At the tip of a crane's boom a rope sheave turns on this axle. The boom there is a square tube 70 mm wide outside with 4 mm walls, and the axle passes through 20.5 mm holes in both side walls. The sheave sits in the middle on a lined bush 20 mm long with a 20 mm bore. The rope's two pulls add up to 15.3 kN on the sheave with the boom raised, and to 19.2 kN at proof load. The axle must come out for service from outside the tube. It is exposed to rain and salt; 2,000 a year are needed.

Bending decides the material. The walls' middles are 66 mm apart and the bush spreads the load over 20 mm, so 19.2 kN gives 19.2 × 14 = 269 N·m. On a 20 mm axle that is about 340 MPa. S355 would have almost nothing in hand, so the axle is turned from 42CrMo4 bar bought quenched and tempered.

The 20 mm part is 71 mm long, 1 mm more than the tube, so the walls are never pinched. A head of 25 mm diameter stops it on one side. On the other a groove of 12 mm diameter takes a standard E-clip, which comes off with a screwdriver. The groove lies outside the wall, where the axle no longer bends.

Zinc plating protects the ends that stand in the weather.

CAD program (CadQuery, mm):

```python
"""Tip axle."""

import cadquery as cq

EXT = 70
AXLE_D = 20
E_CLIP = {6: (12, 0.7), 9: (18.5, 1.1), 12: (23, 1.3)}  # DIN 6799: outside and thickness, by the groove

d = AXLE_D
grip = EXT + 1
groove = 12

width = E_CLIP[groove][1] + 0.05

result = (
    cq.Workplane("XY", origin=(0, 0, -grip / 2 - width - 3))
    .circle(min(d, groove + 4) / 2)
    .extrude(3)
    .faces(">Z")
    .workplane()
    .circle(groove / 2)
    .extrude(width)
    .faces(">Z")
    .workplane()
    .circle(d / 2)
    .extrude(grip)
    .faces(">Z")
    .workplane()
    .circle((d + 5) / 2)
    .extrude(2.5)
    .faces(">Z")
    .edges()
    .chamfer(1)
)
```
